A small turf tyre with an inner tube needs a wheel in two halves, joined back to back for good. This is the half on the outer side. Its axis is the wheel's; z = 0 is the plane where the halves meet.

- Tyre bead: seat 152 mm across; the flange holding it starts 41 mm from the plane and rises to about 175 mm across.
- The tyre goes on after the halves are joined, so its bead must be able to drop toward the axis while the far side is levered over.
- Hub: 50 mm pilot, four M8 screws on a 90 mm circle, tightened from this side.
- Load per wheel: 670 N upward, 530 N sideways at the ground, 170 mm from the axis, and 70 N m of torque.
- Stones, wet grass and fertiliser.
- The inner half holds the valve.
- 800 a year.

The part is a thin shell of revolution. At 800 a year press dies are hard to pay for, while spinning needs only one mandrel. I use DC01, a soft cold-rolled steel that follows the mandrel without cracking and welds well to the other half.

The 2 mm sheet starts as a flat disc at z = 0, with a 50.3 mm hole for the pilot and four 9 mm holes for the screws. It then turns outward at about 60 mm radius and runs along the axis to 20 mm. This is the well: it lies about 15 mm below the bead seat, and there the bead drops while the tyre is levered on. From the well the wall rises to the 152 mm seat and ends in the flange, which flares outward so that no raw edge touches the tyre.

All corners on the mandrel have a 4 mm radius, twice the sheet, so the metal flows and doesn't fold. The four screw holes are drilled in a jig after spinning, so that they lie true to the finished wheel. Powder coating follows the welding.

The part in build123d (millimetres):

```python
"""Outer rim."""

import functools
import math
from build123d import *

BEAD_D, RIM_D, RIM_W, RIM_T = 152, 175, 82, 2  # 6-inch rim
WELL_R, LEDGE_Z = 59, 20
RIM_PCD, HUB_PILOT = 90, 50
CLEAR = {3: 3.4, 4: 4.5, 5: 5.5, 6: 6.6, 8: 9, 10: 11}


def polar(r, degrees):
    return r * math.cos(math.radians(degrees)), r * math.sin(math.radians(degrees))


def circle_of(pcd, start=45):
    return [polar(pcd / 2, start + 90 * k) for k in range(4)]


def holes(plane, spots, d, reach=8):
    with Locations([plane.location * Pos(*spot) for spot in spots]):
        Cylinder(d / 2, 2 * reach, mode=Mode.SUBTRACT)


def rim_line():
    """The face of a rim half that lies on the spinning mandrel, from the hub's pilot to the flange's edge."""
    seat, flange = BEAD_D / 2 - RIM_T, RIM_W / 2 + RIM_T
    with BuildLine() as line:
        FilletPolyline((HUB_PILOT / 2 + 0.15, RIM_T), (WELL_R - 1, RIM_T), (WELL_R + 1, LEDGE_Z), (seat - 0.5, LEDGE_Z + 4),
                       (seat, flange), (RIM_D / 2 - 5, flange + 0.5), (RIM_D / 2 - 1, flange + 4), radius=4)
    return line.wire()


@functools.cache
def make_outer_rim():
    with BuildPart() as rim:
        with BuildSketch(Plane.XZ):
            with BuildLine():
                add(rim_line().offset_2d(RIM_T, side=Side.RIGHT))
            make_face()
        revolve(axis=Axis.Z)
        holes(Plane.XY, circle_of(RIM_PCD), CLEAR[8])
    return rim.part


result = make_outer_rim()
```
